Customers bolt a payload plate onto our tracked carrier with M8 screws. I need the fixing point that takes one screw. There are eight on a machine, so 800 a year.

It stands on a steel bar, 8 mm thick, inside the hull's top edge. Take the bar's top as zero. The bar has a 13 mm hole for it, with at least 3 mm free below. A sheet deck lies above with its top at +4 mm and a 17 mm hole round the fixing point. The deck's own screw heads reach +8.4 mm, and the payload plate must clear them.

The eight points carry 1000 N together, on slopes up to 20 degrees and over rough ground. Rain and mud collect on the deck, and no water may reach the electronics through the thread. The bar is joined into the hull and coated afterwards.

A through thread would let rain into the hull, so the boss is blind. I turn it from S235 bar, which welds to the steel rail without special care.

The 16 mm head stands on the rail and rises to +10 mm, 1.6 mm above the deck's screw heads. It passes the deck's hole with 0.5 mm all round. Below it a 12.8 mm spigot fills the rail's hole and comes out 2 mm underneath, so the boss is located by the hole and can be welded.

The M8 thread is 13 mm deep, 1.6 diameters, which is ample for a mild steel thread under 125 N a boss plus knocks. The drill goes 16 mm deep, and its point leaves 2 mm of solid steel at the bottom. The thread is cut after welding, so heat can't distort it, and masked for the coating.

The model, in CadQuery:

```python
"""Payload boss. It stands on the rail and through the deck, higher than the deck's screws"""

import cadquery as cq

TOP = 326
RAIL_T = 8
WELD_GAP = 0.2
COVER_T = 1.5
GASKET_SEATED = 2.5
COVER_Z = TOP + GASKET_SEATED
DECK_Z = COVER_Z + COVER_T
BOSS_D = 16
BOSS_PROUD = 6
BOSS_Z, BOSS_HOLE, BOSS_FOOT, BOSS_TAP = DECK_Z + BOSS_PROUD, 13, RAIL_T + 2, (8, 13, 16)  # welded under the rail
PITCH = {3: 0.5, 4: 0.7, 5: 0.8, 6: 1, 8: 1.25, 10: 1.5, 12: 1.75, 16: 2}


def turned(*profile):
    """A body of revolution about z through points (radius, z)."""
    return cq.Workplane("XZ").polyline(profile).close().revolve(360, (0, 0), (0, 1))


BOSS_H, BOSS_EDGE, BOSS_SPIGOT = BOSS_Z - TOP, 0.5, BOSS_HOLE - WELD_GAP
BOSS_LINE = [(BOSS_SPIGOT / 2 - BOSS_EDGE, -BOSS_FOOT), (BOSS_SPIGOT / 2, BOSS_EDGE - BOSS_FOOT), (BOSS_SPIGOT / 2, 0), (BOSS_D / 2, 0),
             (BOSS_D / 2, BOSS_H - BOSS_EDGE), (BOSS_D / 2 - BOSS_EDGE, BOSS_H)]


def tapped(d, thread, drilled):
    """A blind tapped hole down from z = 0, with the drill's point."""
    core = (d - PITCH[d]) / 2
    return turned((0, 0), (d / 2, 0), (d / 2, -thread), (core, -thread), (core, -drilled), (0, -drilled - 0.6 * core))


boss = turned((0, -BOSS_FOOT), *BOSS_LINE, (0, BOSS_H)).cut(tapped(*BOSS_TAP).translate((0, 0, BOSS_H)))

result = boss
```
